In a powered ankle brace, this shaft drives the last wheel: 88 teeth, module 1, no profile shift, 54 mm away. Measured along the shaft from its inner end (mm), it runs in an 8 × 16 × 5 bearing from 0 to 5 and a 12 × 24 × 6 bearing from 26 to 32, meets the wheel's teeth from 11 to 19, and carries a driving gear of 12 mm bore from 38.5 to 47, held by a square-ended 4 × 4 × 8 key centred at 42.7 and by an M4 screw with a washer on the end. A loose spacer sits between the 12 mm bearing and this gear, from 32 to 38.5. The ratio is 4.4:1, the shaft turns at up to 216 rpm in grease, and at worst it passes 10.2 Nm with 465 N across the driving gear; the yearly need is five.

A ratio of 4.4 against 88 teeth gives 20 teeth. I cut them on the shaft itself, since a separate pinion with a 17.5 mm root would have little metal left round a keyed bore.

The teeth are 10 mm wide for a wheel of 8, so small errors along the shaft don't narrow the contact. On either side the shaft is 10.5 and 14.5 mm, below the tooth root, so the hob runs out freely. The same steps are the shoulders for the two bearings.

The overhung gear bends the shaft most at the 12 mm bearing: 465 N × 14.5 mm over 170 mm³ is 40 MPa, which is modest. 16MnCr5 allows hard teeth on a tough core. Only the teeth are case-hardened, which leaves the M4 thread and keyseat soft, and the journals are ground afterwards.

The keyseat is open at the end, so the square key bears over its full length. The shaft stops 0.3 mm short of the gear's face, so the washer clamps the gear and not the shaft.

The part in CadQuery (millimetres):

```python
"""Output pinion. Z runs along the shaft, whose inner end lies at Z 3: take 3 off for the brief's distances."""

import math
import cadquery as cq

PITCH = {2: 0.4, 2.5: 0.45, 3: 0.5, 4: 0.7, 5: 0.8, 6: 1}
PLATE = 8
LAST = (1, 20, 88, 0)
BACKLASH, THROAT = 0.04, 0.6  # off each gear's tooth; radius between hub and web
PINION_BEARING = (8, 16, 5)
NECK_BEARING = (12, 24, 6)
NECK_Z = 29  # where the 12 mm bearing begins
PINION_KEY = (4, 8, 45.7)
KEY_DEPTH = {5: (3, 2.3), 4: (2.5, 1.8), 2: (1.2, 1)}  # DIN 6885: into the shaft, into the hub
OUTPUT_FACE = (14, 22)
FIRST_FACE, SECOND_FACE = (37, 41), (44, 49)


def polar(r, angle):
    return r * math.cos(math.radians(angle)), r * math.sin(math.radians(angle))


def turned(points):
    """A half section (radius, z), revolved about Z."""
    return cq.Workplane("XZ").polyline(points).close().revolve(360, (0, 0, 0), (0, 1, 0))


def tapped(d, z0, thread, drill):
    """Blind threads from z0; negative depths go down."""
    core, way = (d - PITCH[d]) / 2, math.copysign(1, thread)
    return turned([(0, z0), (d / 2, z0), (d / 2, z0 + thread), (core, z0 + thread), (core, z0 + drill), (0, z0 + drill + way * 0.6 * core)])


def outside(steps, edge=0.3):
    """The outline (radius, z) of a stepped shaft, given as z, diameter, z, diameter ... z, with its corners chamfered."""
    zs, rs, points = steps[::2], [0, *(d / 2 for d in steps[1::2]), 0], []
    for k, r in enumerate(rs[1:-1]):
        points += [(r - edge, zs[k]), (r, zs[k] + edge)] if r > rs[k] + edge else [(r, zs[k])]
        points += [(r, zs[k + 1] - edge), (r - edge, zs[k + 1])] if r > rs[k + 2] + edge else [(r, zs[k + 1])]
    return points


def shaft(steps):
    return turned(outside(steps) + [(0, steps[-1]), (0, steps[0])])


def teeth(module, count, shift, z0, z1):
    """An involute gear of 20 degrees, with a tooth on X."""
    pitch, angle = module * count / 2, math.radians(20)
    base, tip, root = pitch * math.cos(angle), pitch + module * (1 + shift), pitch - module * (1.25 - shift)

    def involute(r):
        a = math.acos(min(base / r, 1))
        return math.tan(a) - a

    def half(r):
        return math.degrees((math.pi / 2 + 2 * shift * math.tan(angle) - BACKLASH / module) / count + involute(pitch) - involute(r))

    def at(r, side, k):
        return polar(r, k * step + side * half(r))

    low, step = max(base, root), 360 / count
    middle = (low + tip) / 2
    gear = cq.Workplane("XY", origin=(0, 0, z0)).moveTo(*at(root, -1, 0))
    for k in range(count):
        if root < low:
            gear = gear.lineTo(*at(low, -1, k))
        gear = (
            gear.threePointArc(at(middle, -1, k), at(tip, -1, k))
            .threePointArc(at(tip, 0, k), at(tip, 1, k))
            .threePointArc(at(middle, 1, k), at(low, 1, k))
        )
        if root < low:
            gear = gear.lineTo(*at(root, 1, k))
        gear = gear.threePointArc(polar(root, (k + 0.5) * step), at(root, -1, k + 1))
    return gear.close().extrude(z1 - z0)


def key_seat(key, d):
    """A key's seat, cut from its floor outwards, in a shaft of diameter d."""
    floor = d / 2 - KEY_DEPTH[key[0]][0]
    return cq.Workplane("YZ", origin=(floor, 0, key[2])).slot2D(key[1], key[0], 90).extrude(key[0])


PINION_FACE, PINION_TAP = (OUTPUT_FACE[0] - 1, OUTPUT_FACE[1] + 1), (-9, -11.5)
SECOND_BOSS = (FIRST_FACE[1] + 0.5, 20, SECOND_FACE[1] + 1)
PINION_SHAFT = (PLATE - PINION_BEARING[2], PINION_BEARING[0], PLATE, 10.5, sum(PINION_FACE) / 2, 14.5, NECK_Z, NECK_BEARING[0], SECOND_BOSS[-1] - 0.3)
PINION_SEAT = (PINION_KEY[0], PINION_KEY[1] + PINION_KEY[0], PINION_KEY[2])  # open at the shaft's end, so that the square-ended key bears over its whole length


def is_throat(e):
    """Where a hub meets the sides of its gear."""
    return e.geomType() == "CIRCLE" and any(
        abs(e.radius() - d / 2) < 0.01 and abs(e.Center().z - z) < 0.01
        for d, z in zip((PINION_SHAFT[3], PINION_SHAFT[5]), PINION_FACE)
    )


result = (
    shaft(PINION_SHAFT)
    .union(teeth(LAST[0], LAST[1], LAST[3], *PINION_FACE))
    .edges()
    .filter(is_throat)
    .fillet(THROAT)
    .cut(tapped(4, PINION_SHAFT[-1], *PINION_TAP))
    .cut(key_seat(PINION_SEAT, NECK_BEARING[0]))
)
```
